- The user's end of a hand-operated vacuum valve: a socket on a torque wrench, or a spanner, goes on it.
- Datum: top of the fixed round gland below, which is 24 mm across. The cap must not rub on it.
- Driven piece: an upright bronze hexagon, 10.85 mm across flats, from 0.5 to 11 mm height, which stands on a round shoulder of 12.9 mm.
- Torque: 20 N·m each way.
- It has to come off with a hand tool, so that the drive can be greased after bakes, and must not fall off in between.
- Workshop air, bakes at 200 °C.
- 1,000 a year.

The outside follows the tool: 22 mm across flats is a common socket size and leaves a 5.5 mm wall round the drive. The cap is 11 mm high. It rests on the bronze piece's shoulder, so it clears the gland by 0.5 mm and covers the whole hexagon.

I turn it from 304L bar, mill the flats and broach an 11 mm hexagonal hole right through. A through hole lets the broach pass and clear its chips. The fit has 0.15 mm of play, so the cap lifts off by hand.

A cross hole at half height takes an M4 set screw, 5 mm long, which bears on a flat of the drive and ends below the outer face, out of the socket's way.

The corners are turned down to 25 mm, and both ends have 1.3 mm chamfers, which lead the socket on. Both ends are alike, so the cap fits either way up. Passivating protects the cut steel.

CAD program (FreeCAD, mm):

```python
"""Hex cap. z = 0 is its underside, 0.5 mm above the top of the gland."""

import math

import FreeCAD as App
import Part
from FreeCAD import Vector

CAP_HOLE_AF = 11
CAP_AF = 22
CAP_D = 25
CAP_H = 11
CAP_CHAMFER = 1.3


def hexagon(across, z0, z1):
    r = across / 2 / math.cos(math.radians(30))
    points = [Vector(r * math.cos(math.radians(a)), r * math.sin(math.radians(a)), z0)
              for a in range(0, 360, 60)]
    section = Part.Face(Part.makePolygon(points + points[:1]))
    return section.extrude(Vector(0, 0, z1 - z0))


cap = Part.makeCylinder(CAP_D / 2, CAP_H)
rims = [e for e in cap.Edges if isinstance(e.Curve, Part.Circle)]
cap = cap.makeChamfer(CAP_CHAMFER, rims)
# Turn the seam to the middle of a flat, where the hexagon trims it away
cap = cap.rotated(Vector(0, 0, 0), Vector(0, 0, 1), 30)
cap = cap.common(hexagon(CAP_AF, 0, CAP_H))
cap = cap.cut(hexagon(CAP_HOLE_AF, 0, CAP_H))
cap = cap.cut(Part.makeCylinder(4 / 2, CAP_D, Vector(0, 0, CAP_H / 2), Vector(0, 1, 0)))

result = cap.removeSplitter()
Part.show(result)
```
